A 7.3 kg battery must not rattle or shift while its robot rides in a van. This part holds it down and sideways; other pieces stop it at front and rear.

Take z = 0 at the surface under the battery and x = 0 at its middle. The battery is 160 mm wide and 115 mm high, and slides through lengthways during a swap, with your part left in place. A 3 mm foam pad, 140 × 50 mm, goes between the battery's top and your part and should end up squeezed by about 1 mm. M5 threads wait below at x = ±96, 18 mm to either side of your centre line.

A deck closes the space at z = 122, and suspension parts move beyond x = ±115. Assume 72 N sideways or upward. Yearly need: 1,000.

Only 7 mm lies between the battery's top and the deck, and the pad needs 2 mm of it. That rules out a deep clamp bar. A hoop of 2 mm galvanised sheet fits: its top ends at 119 mm, 3 mm under the deck.

It is a 60 mm wide strip, laser cut and bent four times. The legs stand 0.5 mm off the battery's sides, so it slides through freely but cannot wander. The underside of the top lies at 117 mm, which squeezes the pad by 1 mm and takes up the rattle.

Sideways, one leg treated alone as a cantilever would see 72 N × 57 mm over 40 mm³, about 103 MPa. The top ties it to the other leg, so the real figure is lower.

The feet turn outward to x = ±104, short of the suspension. Each has two 5.5 mm holes, where a driver reaches straight down.

CAD program (build123d, mm):

```python
"""Battery strap."""

import math
from build123d import *

CLEAR = {3: 3.4, 4: 4.5, 5: 5.5, 6: 6.6}
SHEET_T = 2
BEND_R = 2
BATTERY_W = 160
BATTERY_H = 115
STRAP_W = 60
STRAP_SCREW_X = 96
STRAP_SCREW_Y = 18
STRAP_END_X = 104
PAD_T = 3
PAD_SQUEEZE = 1


def four(x, y, cx=0, cy=0):
    return [(cx + i * x, cy + j * y) for j in (-1, 1) for i in (1, -1)]


def outline(points, plane=Plane.XY):
    """A face through the points; a third value rounds that corner."""
    face = Face(Wire.make_polygon([p[:2] for p in points]))
    for x, y, *radius in points:
        if radius:
            face = face.fillet_2d(radius[0], [face.vertices().sort_by_distance((x, y, 0))[0]])
    return plane * (face if face.normal_at().Z > 0 else -face)


def prism(points, plane, start, end):
    """An outline on the plane, from one offset along its normal to another."""
    return Solid.extrude(outline(points, plane.offset(start)), plane.z_dir * (end - start))


def pillar(d, root, tip, draft=0.6):
    """A round boss from one point to another, d across at its tip."""
    way = Vector(tip) - Vector(root)
    if not draft:
        return Solid.make_cylinder(d / 2, way.length, Plane(root, z_dir=way))
    return Solid.make_cone(d / 2 + way.length * math.tan(math.radians(draft)), d / 2, way.length, Plane(root, z_dir=way))


def pillars(d, spots, root, tip, draft=0.6):
    return [pillar(d, (x, y, root), (x, y, tip), draft) for x, y in spots]


def bores(d, spots, z0, z1):
    return pillars(d, spots, z0, z1, 0)


def bent(line, plane, start, end):
    """A strip of sheet along its middle line on the plane, from one offset to another. Each corner is a square bend."""
    points = [Vector(*p) for p in line]
    ways = [(b - a).normalized() for a, b in zip(points, points[1:])]
    sides = []
    for s in (1, -1):
        shifts = [Vector(-w.Y, w.X) * (s * SHEET_T / 2) for w in ways]
        corners = [(*tuple(p + shifts[k] + shifts[k + 1])[:2], BEND_R + SHEET_T * (s * ways[k].cross(ways[k + 1]).Z < 0)) for k, p in enumerate(points[1:-1])]
        sides.append([tuple(points[0] + shifts[0])[:2], *corners, tuple(points[-1] + shifts[-1])[:2]])
    return prism(sides[0] + sides[1][::-1], plane, start, end)


FRONT = Plane.XZ  # x and z as drawn; an offset runs toward the front
STRAP_HALF, STRAP_TOP = BATTERY_W / 2 + 0.5 + SHEET_T / 2, BATTERY_H + PAD_T - PAD_SQUEEZE + SHEET_T / 2
STRAP_LINE = [(-STRAP_END_X, SHEET_T / 2), (-STRAP_HALF, SHEET_T / 2), (-STRAP_HALF, STRAP_TOP), (STRAP_HALF, STRAP_TOP), (STRAP_HALF, SHEET_T / 2), (STRAP_END_X, SHEET_T / 2)]

with BuildPart() as part:
    add(bent(STRAP_LINE, FRONT, -STRAP_W / 2, STRAP_W / 2))
    add(bores(CLEAR[5], four(STRAP_SCREW_X, STRAP_SCREW_Y), 0, SHEET_T), mode=Mode.SUBTRACT)

result = part.part
```
